The hub of a driven wheel in a 10 t machinery skate carries up to 50 kN and takes 520 N·m from a gear at one end. Measured along the wheel's axis from the open end, in mm, it holds two sealed roller bearings, 80 outside and 28 wide, at 8 to 36 and 57 to 85, kept in by an 80 mm bore circlip; the gear's face is at 95, with a 2 mm deep pilot bore of 84, six M8 screws and two 8 mm pins on a 64 circle. A plastic tread with a bore of 105 is moulded onto its outside over a length of 90, and a fixed 40 mm axle with a 49.4 mm spacer round it leaves through the gear end; with two to a skate, the yearly need is 800.

Everything here is round about one axis, so the core is turned from hollow S355 bar. Both bearings go in from the open end. Their 79.98 mm bore can then be cut in one chucking, which keeps them in line.

Between the bearings the bore opens to 86 mm for 13 mm, so only the seats need the fine size. The thinnest wall there is still 9.5 mm.

The far end is closed down to a 50 mm hole, which guides the axle's spacer. Its 11 mm of metal takes the M8 threads and the pins. At a radius of 32 mm the torque makes 520 / 0.032 = 16 kN, shared by screw friction and pins. An 84 mm boss, 7 mm long, centres the gear and holds it 5 mm clear of the rim.

The rim is knurled, so the tread grips by shape as well as by its bond.

The model, in CadQuery:

```python
"""Wheel core."""

import cadquery as cq

WHEEL_W = 90
CORE_D, CORE_BOSS_D, CORE_BOSS, CORE_HOLE = 105, 84, 7, 50
CORE_RELIEF_D, CORE_LAND = 86, 4  # the core is hollowed between its bearings
WHEEL_BEARING = (40, 80, 28)  # BS2-2208-2RS, spherical rollers: C0 90 kN against 42 kN beside the gear, at peak torque with a whole side's load on one wheel
GRIP = 0.02
BEARING_Z, BEARING_SPAN = 8, 21  # first bearing from the core's mouth; room between the two
CLIP_GROOVE_D = 83.5
CLIP_GROOVE_W = 2.65
SLEEVE_BORE = 73
GEAR_CIRCLE = 64
GEAR_SCREWS = 6
BEARING_FLOOR = BEARING_Z + 2 * WHEEL_BEARING[2] + BEARING_SPAN


def rod(d, z0, z1):
    return cq.Workplane("XY", origin=(0, 0, z0)).circle(d / 2).extrude(z1 - z0)


CORE_SEAT, RELIEF_Z = WHEEL_BEARING[1] - GRIP, (BEARING_Z + WHEEL_BEARING[2] + CORE_LAND, BEARING_FLOOR - WHEEL_BEARING[2] - CORE_LAND)


def core():
    """Both bearings go in at the mouth, z = 0. The rim is knurled to key the tread."""
    return (
        rod(CORE_D, 0, WHEEL_W)
        .edges("%CIRCLE")
        .chamfer(0.5)
        .union(rod(CORE_BOSS_D - 0.04, WHEEL_W - 1, WHEEL_W + CORE_BOSS))
        .cut(rod(CORE_HOLE, 0, WHEEL_W + CORE_BOSS))
        .faces(">Z")
        .edges()
        .chamfer(0.5)
        .cut(rod(SLEEVE_BORE, 0, BEARING_FLOOR + 1))
        .cut(rod(CORE_SEAT, 0, BEARING_FLOOR))
        .faces("<Z")
        .edges(cq.selectors.RadiusNthSelector(0))
        .chamfer(1)
        .cut(rod(CLIP_GROOVE_D, BEARING_Z - CLIP_GROOVE_W, BEARING_Z))
        .cut(rod(CORE_RELIEF_D, *RELIEF_Z))
    )


floor = cq.Workplane("XY", origin=(0, 0, BEARING_FLOOR + 1))
depth = WHEEL_W + CORE_BOSS - BEARING_FLOOR - 1
gear_holes = floor.polarArray(GEAR_CIRCLE / 2, 0, 360, GEAR_SCREWS).circle(4).extrude(depth)
gear_pins = floor.polarArray(GEAR_CIRCLE / 2, 90, 360, 2).circle(4).extrude(depth)

result = core().cut(gear_holes).cut(gear_pins)
```
